- The visible neck between a robot's inner link and its outer arm: it carries the elbow bearing's outer ring and the grease seal.
- Datum: the bearing's lower face; heights go up.
- Bearing: 80 mm outside, 13 high.
- Seal: 75 mm outside, 8 high, under the bearing, running on a 60 mm hub.
- Gear case: a spigot just under 80 mm presses on the bearing at 13; its 100 mm flange lies at 17. It takes four M4 screws on a 90 mm circle, and eight more on that circle pass through it into the arm. All twelve come from below.
- O-ring 80 x 1.5 round the spigot.
- Link: its flat top sweeps past at −13. Its zero mark, 10° forward of square to the arm, needs a partner.
- Tilting moment: about 240 N m, from thrust and weight.
- Yearly need: 400.

Bearing bore and seal bore must share one axis, so the neck is turned from 6061-T6 bar and then drilled.

It is 100 mm outside, like the flange above it, and runs from −11 to 16.9. The lower end clears the link by 2 mm. A 4 mm screw head standing out there would strike the link, so all twelve heads sit in counterbores 4.5 mm deep.

The upper face stops 0.1 mm short of the gear case's flange. The screws therefore press the bearing ring before the faces close. Only the eight that reach the arm hold it against tilting, which adds 2 × 240 / (8 × 0.045) = 1.3 kN to the worst of them, well under an M4's preload of about 4 kN.

Below the bearing the bore steps to 75 mm for the seal, then to 67 mm as a lip that holds it. At the top a recess takes the O-ring; only 0.75 mm remains between it and the screw holes, so those are drilled true to the bore. A 3 mm notch in the lower edge is the zero mark.

The model, in FreeCAD:

```python
"""Elbow neck. Heights count from 17 mm below the bearing's lower face; the arm points along -y."""

import math
import FreeCAD as App
import Part
from FreeCAD import Vector

EDGE = 0.4  # broken edges of turned pieces
CLEAR = {3: 3.4, 4: 4.5, 5: 5.5, 8: 9}  # ISO 273 medium
COUNTERBORE = 7.5  # for M4
MARK, MARK_DEPTH, J2_MARK_ANGLE = 3, 8, -10  # notches that line up in pairs when a joint is at zero


class Gear:
    """A strain wave set with its bearing and housings."""

    def __init__(self, race, hub, housing, pcd):
        self.race = race  # crossed roller bearing
        self.hub = hub  # output hub: seal diameter
        self.housing = housing  # housings: outside, bolt circle
        self.pcd = pcd


J2 = Gear(race=80, hub=60, housing=100, pcd=90)  # size 20
UNIT_BOTTOM = 6
SEAL_Z = 8
SEAL_DEPTH = 7.5
BEARING_Z = 17
CLAMP_GAP = 0.1  # the seat is so much shallower than the bearing ring and the gear case's spigot together, so that the ring is pressed
UNIT_SPLIT = 34
UNIT_SCREW_Z = 10.5
O_RING_DEPTH = 1.15
O_RING_WIDTH = 2


def polar(r, angle):
    return r * math.cos(math.radians(angle)), r * math.sin(math.radians(angle))


def ring(pcd, count):
    return [polar(pcd / 2, k * 360 / count) for k in range(count)]


NECK_MARK = polar(J2.housing / 2, J2_MARK_ANGLE)


def holes(body, places, d, start, end):
    """Round holes along z, from one height to another."""
    return body.cut([Part.makeCylinder(d / 2, abs(end - start), Vector(x, y, min(start, end))) for x, y in places])


def broken(profile, edge=EDGE):
    """A profile of (r, z) with its outer corners chamfered; a third number is that corner's own chamfer."""
    points = [Vector(p[0], p[1], 0) for p in profile]
    turning = sum(a.cross(b).z for a, b in zip(points, points[1:] + points[:1]))
    out = []
    for k, at in enumerate(points):
        back, on = (points[k - 1] - at).normalize(), (points[(k + 1) % len(points)] - at).normalize()
        outer = on.cross(back).z * math.copysign(1, turning) > 0.9 and at.x > 0
        size = profile[k][2] if len(profile[k]) > 2 else edge * outer
        out += [at + back * size, at + on * size] if size else [at]
    return [(p.x, p.y) for p in out]


def turned(profile, edge=EDGE):
    points = [Vector(r, 0, z) for r, z in broken(profile, edge)]
    face = Part.Face(Part.makePolygon(points + points[:1]))
    return face.revolve(Vector(0, 0, 0), Vector(0, 0, 1), 360)


def bearing_housing_profile(gear):
    race, seal, out = gear.race / 2, gear.hub / 2 + SEAL_DEPTH, gear.housing / 2
    top, groove = UNIT_SPLIT - CLAMP_GAP, UNIT_SPLIT - O_RING_DEPTH
    return [(seal - 4, UNIT_BOTTOM), (out, UNIT_BOTTOM), (out, top), (race + O_RING_WIDTH, top, 0.2), (race + O_RING_WIDTH, groove),
            (race, groove, 0.3), (race, BEARING_Z), (seal, BEARING_Z), (seal, SEAL_Z), (seal - 4, SEAL_Z)]


def bearing_housing(gear):
    housing = turned(bearing_housing_profile(gear))
    housing = holes(housing, ring(gear.pcd, 12), CLEAR[4], UNIT_BOTTOM, UNIT_SPLIT)
    return holes(housing, ring(gear.pcd, 12), COUNTERBORE, UNIT_BOTTOM, UNIT_SCREW_Z)


neck = bearing_housing(J2)
neck = holes(neck, [NECK_MARK], MARK, UNIT_BOTTOM, UNIT_BOTTOM + MARK_DEPTH)

result = neck
Part.show(result)
```
